Please design the negative terminal of a 12 V starter battery. It takes the cable and lets the cell's post come up through the lid without leaking.

Datum: post axis and lid ledge; x to the battery's near end, y to its near long side, z up.
- Post: round, 8.0 mm across at z = -8, 7.6 mm at z = 9, with a little stock above. It enters from below as the lid comes down and is fused in by flame.
- Lid: PP, moulded round this part. The flame must not soften the plastic at the seal.
- Cable: M6 ring lug, centred at x = 1, y = 11.5, on top or on the long side. M6 x 12 bolt and loose steel block nut, 15 x 8 x 8 mm, threaded across its length.
- Room: x from -12 to 17; y up to 23 and, above the ledge, from -7; top below z = 16.

Loads: 310 A for 30 seconds, 150 N downward from the cable, and the torque of a hand spanner.

I make block and bushing one die casting, so the current crosses no joint between them. Its alloy is the post's own, so the two fuse.

The block is 17 x 14 x 14.5 mm. The nut slides into a blind square pocket from the end; at 8.25 to 8.5 mm it cannot turn. Pushed in as far as the end wall, it lines up with both 6.6 mm holes, and a quarter turn changes it from top to side. The 3 mm roof leaves the bolt 7 mm of thread through a 2 mm lug.

Torque would work a plain block loose, so an oblong foot, 19.6 x 10 x 2 mm, lies buried in the lid.

The bushing flares to 11 mm at its mouth to catch the post. Below the ledge it has three rings, 13.6 mm across, for the plastic to shrink onto. The post is burned into a cup between z = 5 and 9, so 7 mm of metal separates the melt from the first ring. The cup's wall is thin, about 1.4 mm, and needs a cooled collar during the burn.

The model, in CadQuery:

```python
"""Negative terminal."""

import math

import cadquery as cq

LEDGE_Z = 138.5
PLAY = 0.2
DRAFT = 0.5
CELLS = 6
CELL_PITCH = 28
CELL_X = [(i - (CELLS - 1) / 2) * CELL_PITCH for i in range(CELLS)]
LUG_Y = 20
STRAP_Z = 118.5
STRAP_T = 5
CAST_DRAFT = 1.5
POST_X = CELL_X[-1]
POST_D = 8.2
POST_TIP = 7.6
TERMINAL_X, TERMINAL_Y, TERMINAL_L, TERMINAL_W, TERMINAL_H, TERMINAL_R = 71, 31.5, 17, 14, 14.5, 2.2
BOLT_HOLE = 6.6
FOOT_L, FOOT_W, FOOT_T, FOOT_Y = 19.6, 10, 2, 30
BUSH_D, BUSH_TOP, BUSH_H, MOUTH_D, CUP_D, CUP_H = 11.8, 9, 10, 11, 8.6, 4
RING_D, GROOVE_W, GROOVE_DEPTH = 13.6, 1.6, 1
NUT_L = 15
NUT_AF = 8
NUT_PLAY = 0.25
ROOF = 3
BOLT_X, BOLT_Y = TERMINAL_X - POST_X, TERMINAL_Y - LUG_Y
POCKET_Z = TERMINAL_H - ROOF - (NUT_AF + NUT_PLAY) / 2
NUT_Z = POCKET_Z - NUT_PLAY / 2  # the nut's middle as it lies in the pocket
POST_H = LEDGE_Z + BUSH_TOP - STRAP_Z - STRAP_T  # burned down flush with the cup
THROAT_D = POST_TIP + (POST_D - POST_TIP) * CUP_H / POST_H + PLAY  # the bore under the cup


def terminal_body():
    """Block and bushing, one casting round the post's axis, without its hollows."""
    body = (
        cq.Workplane("XY", origin=(0, BOLT_Y, 0))
        .rect(TERMINAL_L, TERMINAL_W)
        .extrude(TERMINAL_H, taper=DRAFT)
        .edges(">Z and |Y")
        .fillet(TERMINAL_R)
        .faces("<Y or >Y")
        .edges("not <Z")
        .fillet(0.5)
    )
    # the foot lies buried in the lid and takes the bolt's torque
    foot = (
        cq.Workplane("XY", origin=(0, FOOT_Y - LUG_Y, 0))
        .placeSketch(cq.Sketch().rect(FOOT_L, FOOT_W).vertices().fillet(1))
        .extrude(-FOOT_T, taper=CAST_DRAFT)
    )
    body = body.union(foot)
    # the bushing rises above the ledge, so that the post is burned well above the three sealing rings
    for length in BUSH_TOP, -FOOT_T:
        body = body.union(cq.Workplane("XY").circle(BUSH_D / 2).extrude(length, taper=1))
    ring_r, floor_r = RING_D / 2, RING_D / 2 - GROOVE_DEPTH
    middle = -(BUSH_H + FOOT_T) / 2
    mouth = GROOVE_W / 2
    floor = mouth - GROOVE_DEPTH / math.tan(math.radians(85))
    profile = [(0, -BUSH_H), (ring_r, -BUSH_H)]
    for z in middle - GROOVE_W, middle + GROOVE_W:
        profile += [(ring_r, z - mouth), (floor_r, z - floor), (floor_r, z + floor), (ring_r, z + mouth)]
    profile += [(ring_r, -FOOT_T), (0, -FOOT_T)]
    rings = cq.Workplane("XZ").polyline(profile).close().revolve(360, (0, 0), (0, 1))
    return body.union(rings)


def nut_pocket():
    """Open at the outer end: pushed in flush, the nut meets the far wall and lines up with both holes"""
    return (
        cq.Workplane("YZ", origin=(BOLT_X - NUT_L / 2, BOLT_Y, POCKET_Z))
        .placeSketch(cq.Sketch().rect(NUT_AF + NUT_PLAY, NUT_AF + NUT_PLAY).vertices().fillet(0.4))
        .extrude(TERMINAL_L, taper=-DRAFT)
    )


terminal = terminal_body().cut(nut_pocket())

# bolt holes from above, and from the long side
for plane, depth in ("XY", TERMINAL_W), ("XZ", -TERMINAL_W):
    hole = cq.Workplane(plane, origin=(BOLT_X, BOLT_Y, NUT_Z)).circle(BOLT_HOLE / 2).extrude(depth)
    terminal = terminal.cut(hole)

# the mouth finds the post as the lid comes down; the cup holds its melt
bore = (
    cq.Workplane("XZ")
    .polyline([
        (0, -BUSH_H), (MOUTH_D / 2, -BUSH_H), (POST_D / 2 + PLAY, 2 - BUSH_H),
        (THROAT_D / 2, BUSH_TOP - CUP_H), (CUP_D / 2, BUSH_TOP), (0, BUSH_TOP),
    ])
    .close()
    .revolve(360, (0, 0), (0, 1))
)

result = terminal.cut(bore)
```
